- Joins a servo motor to the rear of an iron bridge, in line with the ball screw that feeds a grinder's cross slide.
- Datum: the screw's axis, at the bridge's milled rear face.
- Bridge: the rear wall is 18 mm thick. It is solid from 28 to 92 mm on each side of the axis, and from 40 mm below it to 30 mm above.
- Coupling: its motor hub, bored 19 mm, lies 9 to 30 mm inside the rear face. The bellows accept a small misalignment.
- Motor: 100 mm square, with a spigot 95 x 3 mm and four 9 mm holes on a 115 mm circle, on the diagonals. The shaft projects 45 mm.
- Room: 89 mm to each side, 61 mm up.
- Load: 10,700 N peak thrust x 5 mm lead/(2π x 0.9 screw efficiency) = 9.5 N·m of torque, and the motor's 3.6 kg. The screw's own bearing takes the thrust.
- Oily air, some coolant mist. We build 20 a year.

The plate's thickness comes from the coupling. The shaft is 45 mm long and must end 30 mm inside the bridge to fill its clamp hub, so the motor's face stands 15 mm behind the bridge.

The motor is centred by a recess of 95.04 mm, 4 mm deep for the 3 mm spigot, and its four M8 screws go into threads in the plate. A 54 mm hole lets the shaft through.

The plate itself is held by four M8 screws, 71 mm to each side of the axis, 12 mm below it and 16 mm above. There they meet solid wall, and their heads stay clear of the 100 mm motor, so a key reaches them with the motor on. At about 72 mm radius each carries only 9.5/(4 × 0.072) = 33 N from the torque. Their 9 mm holes let the fitter centre the plate on the screw before tightening.

At 170 x 114 mm it fits the free space. It is milled from C45 plate and blackened; 20 a year justify no casting pattern.

The model, in CadQuery:

```python
"""Servo flange. On the screw's axis, z = 0 is the motor's face, 15 mm behind the bridge; z points to the bridge, and y up."""

import cadquery as cq

CLEARANCE = {8: 9}
SERVO_FLANGE_SIZE = (170, 114, 15)
SERVO_FLANGE_SCREWS = [(x, y) for x in (-71, 71) for y in (-12, 16)]

# A flat blank about the origin, standing on z = 0.
flange = (
    cq.Workplane("XY")
    .box(*SERVO_FLANGE_SIZE, centered=(True, True, False))
    .edges("|Z")
    .fillet(8)
)

# The stepped bore
bore = (
    cq.Workplane("XY")
    .circle(54 / 2)
    .extrude(SERVO_FLANGE_SIZE[2])
    .union(cq.Workplane("XY").circle(95.04 / 2).extrude(4))
)

# The clearance holes
clearance_holes = (
    cq.Workplane("XY")
    .pushPoints(SERVO_FLANGE_SCREWS)
    .circle(CLEARANCE[8] / 2)
    .extrude(SERVO_FLANGE_SIZE[2])
)

# The tapped holes, through the flange
tapped_holes = (
    cq.Workplane("XY")
    .polarArray(57.5, 45, 360, 4)
    .circle(8 / 2)
    .extrude(SERVO_FLANGE_SIZE[2])
)

result = flange.cut(bore).cut(clearance_holes).cut(tapped_holes)
```
